At the top of a lift's travel, a 23 mm hardened washer under each 20 mm guide rod must land on something firm instead of on the rod's ball bush. The bush sits in an aluminium block with a 32 mm bore and starts 4 mm inside the block's lower end. That end face is 54 by 41 mm, and a wall runs 21 mm from the rod's axis. The rod may tilt by 0.5 degrees about a point 25 mm above the end face. Each landing brings 2.1 kN at the drive's rated force and 4.2 kN at its peak. With four rods in a robot, 1,200 of these stops are needed a year.

A flanged ring that plugs into the block's bore leads the blow into the housing and past the bush. The flange is 38 mm across and 4 mm thick. It bears on the block's end face outside the 32 mm bore, and stays 2 mm off the wall.

A spigot of 31.95 mm centres it. At 2.5 mm long it ends 1.5 mm short of the bush, and it thickens the ring to 6.5 mm just where the washer presses inside the bore's edge.

The hole is 20.6 mm. A rod tilted by 0.5 degrees moves 29 × tan 0.5° = 0.25 mm at the flange's far face, inside the 0.3 mm of clearance.

That leaves the washer a narrow seat, from 21.6 mm (after the 0.5 mm chamfer) to 23 mm, or 49 mm². It sees 43 MPa at rated force and 86 at peak, which C45 takes and aluminium would take less well over many landings. The ring is turned, and bonded in.

The model, in FreeCAD:

```python
"""Stop ring. Bonded into the foot of a guide block. The rod's washer lands on it, and its flange bears on the block's end, clear of the bush and its seal.

z = 0 is the flange's far face, where the washer lands; the block's end face lies at z = 4, and the spigot points up into the bore."""

import FreeCAD as App
import Part
from FreeCAD import Vector

SHAFT_PLAY = 0.05
LEAD = 0.5
GUIDE_BUSH = 32
STOP_RING, STOP_RING_BORE = [(38, 4), (GUIDE_BUSH - SHAFT_PLAY, 2.5)], 20.6  # flange and spigot


def stepped(steps, bore):
    """The half section of a turned piece from (diameter, length) steps up z, with a lead-in at each end."""
    points, z = [], 0
    for d, long in steps:
        points += [(d / 2, z), (d / 2, z + long)]
        z += long
    first, last = points[0][0], points[-1][0]
    points = [
        (bore / 2, LEAD),
        (bore / 2 + LEAD, 0),
        (first - LEAD, 0),
        (first, LEAD),
        *points[1:-1],
        (last, z - LEAD),
        (last - LEAD, z),
        (bore / 2 + LEAD, z),
        (bore / 2, z - LEAD),
    ]
    points.append(points[0])
    return Part.Face(Part.makePolygon([Vector(x, 0, h) for x, h in points]))


ring = stepped(STOP_RING, STOP_RING_BORE).revolve(Vector(0, 0, 0), Vector(0, 0, 1), 360)

result = ring
Part.show(result)
```
